- Covers a service opening in the side of a small aluminium housing.
- Datum: the housing's front edge, where another body closes it off; distances run rearward, heights from the centreline.
- Seat: 18.5 mm long from the datum, 20 mm high, 1 mm deep, rear corners 4.5 mm in radius. A groove 10.5 mm wide and 0.5 mm deep runs along the middle of the housing's side, which leaves the seat 0.5 mm deep there.
- Opening: 11.5 × 13 mm, its middle 10 mm back and 1.5 mm up.
- Threads: M1.6, one 3 mm back and 7.5 mm up, one 14.5 mm back and 7.5 mm down. The screws are 3 mm long with 3.2 mm heads.
- No load except handling. It comes off for service and must go back on only the right way round.
- Dry indoor air, in plain view.
- 1,500 a year.

A flat lid with no load wants thin sheet. I take 0.5 mm of 304 stainless, laser-cut and tumbled. It needs no coating, and scratches from repeated removal will not rust.

The thickness suits the screws as well: 3 mm long, they keep 2.5 mm for the thread. The plate lies 0.5 mm below the rim of its seat, and flush with the groove's floor where that meets the rear edge.

I leave 0.3 mm of play on every side, so it measures 17.9 × 19.4 mm with 4.2 mm corners at the rear. The front corners stay square, against the neighbouring body. When centred, it overlaps the opening by at least 1.7 mm.

The two holes are 2 mm for M1.6 screws, which takes up position errors. They lie on a diagonal, and turned over, the plate no longer matches the threads. Turned end for end, its square corners foul the seat. So it fits one way only, with no mark needed.

The model, in build123d:

```python
"""Access plate."""

from build123d import *

ACCESS_L = 18.5
ACCESS_W = 20
ACCESS_R = 4.5
ACCESS_T, ACCESS_PLAY = 0.5, 0.3
ACCESS_HOLE = 2
ACCESS_HOLES = [(-3, 7.5), (-14.5, -7.5)]  # from the housing's front edge, rearward negative, and up from the centreline

with BuildPart() as plate:
    with BuildSketch() as outline:
        with Locations((-ACCESS_L / 2, 0)):
            Rectangle(ACCESS_L - 2 * ACCESS_PLAY, ACCESS_W - 2 * ACCESS_PLAY)
        fillet(outline.vertices().group_by(Axis.X)[0], ACCESS_R - ACCESS_PLAY)
        with Locations(*ACCESS_HOLES):
            Circle(ACCESS_HOLE / 2, mode=Mode.SUBTRACT)
    extrude(amount=ACCESS_T)

result = plate.part
```
